- Base plate of a 31 kg bench dispensing robot, which is lifted by hands underneath. 60 a year.
- Datum: top face; x right, y rearward, in mm.
- Side bars, x ±92 to ±104, y −140 to 110.5: M5 at x ±98, y −105, −23.5, 90. Left bar's 4 mm dowels: y ±75.
- Column walls, x ±94 to ±104, y 110.5 to 266.5: M5 at x ±98.5, y 122, 186, 255. Left wall's dowels: x −99, y 138, 222.
- Lift-off wash tray, x −77 to 62, y −50 to 70: dowels at (±45, 0). Salty drips must reach the bench.
- Screw drive: M4 at x 64, 80, y 126; M3 at x 56, 88, y 77, 85.
- Stop pins, M3: (72, −116), (72, 54). Sensor, M2.5: (58, −99). Cover posts, M3: (−70, 86), (35, 86).
- Front plate: M3 at x ±85, 5 below top.
- Feet: M4 at x ±88, y −85, 232.

The plate ties bars, column and feet together, and it is the best place for weight. I mill it from mild steel, 208 by 406.5 by 10 mm: about 6.5 kg at the very bottom, where aluminium would give 2.2 kg. Zinc protects it from salty drips.

Bars and walls are screwed from below. Their M5 heads sink 5.5 mm into the underside, so nothing stands proud where hands lift. The rims of these counterbores, and of the drains, are broken by 0.3 mm for the same reason. So are the plate's long lower edges, on which the fingers bear: left sharp, they could cut the hands that lift 31 kg.

A gutter 6.5 mm wide and 3 mm deep follows the tray's edge, from 2.5 mm inside to 4 mm outside. Four 6 mm holes drain it to the bench.

Each left-hand piece gets one reamed hole and one slot, 6 by 4.03 mm, along the line of its dowels. The slot sets the angle and lets their distance vary. The tray has two plain dowel seats.

The part in CadQuery (millimetres):

```python
"""Floor. Here z = 0 is the bench, 26 mm below the plate's top face."""

import math
import cadquery as cq

SIDES = (-1, 1)
EDGE_BREAK = 0.3  # on the long lower edges and the rims of holes in the underside, where hands lift
TRAVEL = {"y": (-2, 140)}
HALF = 104
BASE_Y, FLOOR_Z = (-140, 266.5), (16, 26)
FRONT_PLATE_Y = (BASE_Y[0] - 3, BASE_Y[0])
FEET = [(s * 88, y) for s in SIDES for y in (-85, 232)]
DRIP_POSTS = [(-70, 86), (35, 86)]
TRAY_HALF = 62
TRAY_Y = (-50, 70)
TRAY_R = 10
TRAY_FRONT_R = 3  # the tray's front corners, kept small to leave a flat seat for a hose seal on its left end
TRAY_LEFT = -77
FEED_Y = (-44.5, -32.5)
GUTTER_OUT = 4
GUTTER_W = 6.5
GUTTER_DEPTH = 3
PORT_PITCH = 30
FILL_Y, DUMP_Y = [sum(FEED_Y) / 2 + k * PORT_PITCH for k in range(2)]
Y_RAIL_X = 98
Y_SCREW_X, Y_THRUST_Y = 72, 73
Y_HOLDER_X = (63, 83)
Y_HOLDER_Y = (-110, -90)
MOTOR_S = 58
MOTOR_PLATE_T = 10
PITCH = 9

# thread pitch, tap drill, clearance hole, head
METRIC = {3: (0.5, 2.5, 3.4, 5.5), 4: (0.7, 3.3, 4.5, 7), 5: (0.8, 4.2, 5.5, 8.5)}
DRILL_POINT = math.tan(math.radians(20))
DOWEL_D = 4
DOWEL_L = 12
DOWEL_SLOT_L, DOWEL_SLOT_W, DOWEL_SLOT_DEPTH = 6, DOWEL_D + 0.03, DOWEL_L / 2 + 0.5
BUFFER_D = 8

Y_BUFFERS = [(Y_SCREW_X, Y_HOLDER_Y[0] - BUFFER_D / 2 + TRAVEL["y"][0]),
             (Y_SCREW_X, Y_HOLDER_Y[1] + BUFFER_D / 2 + TRAVEL["y"][1])]
UNDER = FLOOR_Z[0] + 5.5  # heads sunk in the floor's underside
SIDE_BAR_SCREWS = [(s * Y_RAIL_X, y) for s in SIDES for y in (-105, (FILL_Y + DUMP_Y) / 2, 90)]
COLUMN_SCREWS = [(s * (HALF - 5.5), y) for s in SIDES for y in (122, 186, 255)]
COLUMN_DOWELS = [(5 - HALF, y) for y in (138, 222)]
BAR_DOWELS = [(-Y_RAIL_X, y) for y in (-75, 75)]
TRAY_DOWELS = [(s * 5 * PITCH, 0) for s in SIDES]
FRONT_PLATE_SCREWS = [(s * 85, FRONT_PLATE_Y[0], 21) for s in SIDES]
Y_MOTOR_PLATE_SCREWS = [(Y_SCREW_X + s * 8, Y_THRUST_Y + MOTOR_S - MOTOR_PLATE_T / 2) for s in SIDES]
Y_THRUST_SCREWS = [(Y_SCREW_X + s * 16, Y_THRUST_Y + y) for s in SIDES for y in (4, 12)]
SENSOR_SCREWS = [(Y_HOLDER_X[0] - 5, Y_HOLDER_Y[0] + 8 + 3)]


def slab(x, y, z):
    """A block between limits."""
    return cq.Workplane("XY").box(x[1] - x[0], y[1] - y[0], z[1] - z[0], centered=False).translate((x[0], y[0], z[0]))


def tray_outline(offset, z):
    return (
        slab((TRAY_LEFT - offset, TRAY_HALF + offset), (TRAY_Y[0] - offset, TRAY_Y[1] + offset), z)
        .edges("|Z and <Y").fillet(TRAY_FRONT_R + offset)
        .edges("|Z and >Y").fillet(TRAY_R + offset)
    )


def bores(d, places, z=FLOOR_Z):
    """Round holes between two heights."""
    return cq.Workplane("XY", origin=(0, 0, z[0])).pushPoints(places).circle(d / 2).extrude(z[1] - z[0])


def threaded(d, depth):
    """A blind tapped hole along +y, with the tap drill's run-out below the thread."""
    pitch, drill, *_ = METRIC[d]
    end = depth + 2 * pitch
    return (
        cq.Workplane("XY")
        .polyline([(0, 0), (d / 2, 0), (d / 2, depth), (drill / 2, depth), (drill / 2, end), (0, end + drill / 2 * DRILL_POINT)])
        .close()
        .revolve(360, (0, 0, 0), (0, 1, 0))
    )


def reamed(d, depth):
    """A blind dowel hole, with a lead-in and the drill's run-out."""
    r, end, lead_in = d / 2 - 0.05, depth + 1, 0.3
    return (
        cq.Workplane("XZ")
        .polyline([(0, 0), (d / 2 + lead_in, 0), (d / 2, -lead_in), (d / 2, -depth), (r, -depth), (r, -end), (0, -end - r * DRILL_POINT)])
        .close()
        .revolve(360, (0, 0, 0), (0, 1, 0))
    )


gutter, middle = (FLOOR_Z[1] - GUTTER_DEPTH, FLOOR_Z[1]), GUTTER_OUT - GUTTER_W / 2
drains = [(TRAY_LEFT - middle, sum(TRAY_Y) / 2), (TRAY_HALF + middle, sum(TRAY_Y) / 2), *[(0, y + s * middle) for s, y in zip(SIDES, TRAY_Y)]]

floor = slab((-HALF, HALF), BASE_Y, FLOOR_Z)
floor = floor.faces("<Z").edges("|Y").chamfer(EDGE_BREAK)  # the fingers bear on these two edges

# a gutter takes what runs down the tray, and drains it to the bench
floor = floor.cut(tray_outline(GUTTER_OUT, gutter).cut(tray_outline(GUTTER_OUT - GUTTER_W, gutter)))
floor = floor.cut(bores(6, drains, (FLOOR_Z[0], gutter[0])))

# clearance holes, counterbored from below
for d, places in ((5, SIDE_BAR_SCREWS + COLUMN_SCREWS), (4, Y_MOTOR_PLATE_SCREWS)):
    _, _, hole, head = METRIC[d]
    floor = floor.cut(bores(hole, places)).cut(bores(head + 1, places, (FLOOR_Z[0], UNDER)))
floor = floor.faces("<Z").edges("%CIRCLE").chamfer(EDGE_BREAK)  # hands pass under the floor to lift the robot

# threads right through the floor
floor = floor.cut(bores(4, FEET))
floor = floor.cut(bores(3, Y_THRUST_SCREWS + Y_BUFFERS + DRIP_POSTS))
floor = floor.cut(bores(2.5, SENSOR_SCREWS))

for place in FRONT_PLATE_SCREWS:
    floor = floor.cut(threaded(3, 8 + 1.6 * METRIC[3][0]).translate(place))

for x, y in [*TRAY_DOWELS, BAR_DOWELS[0], COLUMN_DOWELS[0]]:
    floor = floor.cut(reamed(DOWEL_D, DOWEL_L / 2).translate((x, y, FLOOR_Z[1])))

# the second dowel of a pair enters a slot along their line: it sets the angle, and leaves their distance free
floor = floor.cut(
    cq.Workplane("XY", origin=(0, 0, FLOOR_Z[1]))
    .pushPoints([BAR_DOWELS[1], COLUMN_DOWELS[1]])
    .slot2D(DOWEL_SLOT_L, DOWEL_SLOT_W, 90)
    .extrude(-DOWEL_SLOT_DEPTH)
)

result = floor
```
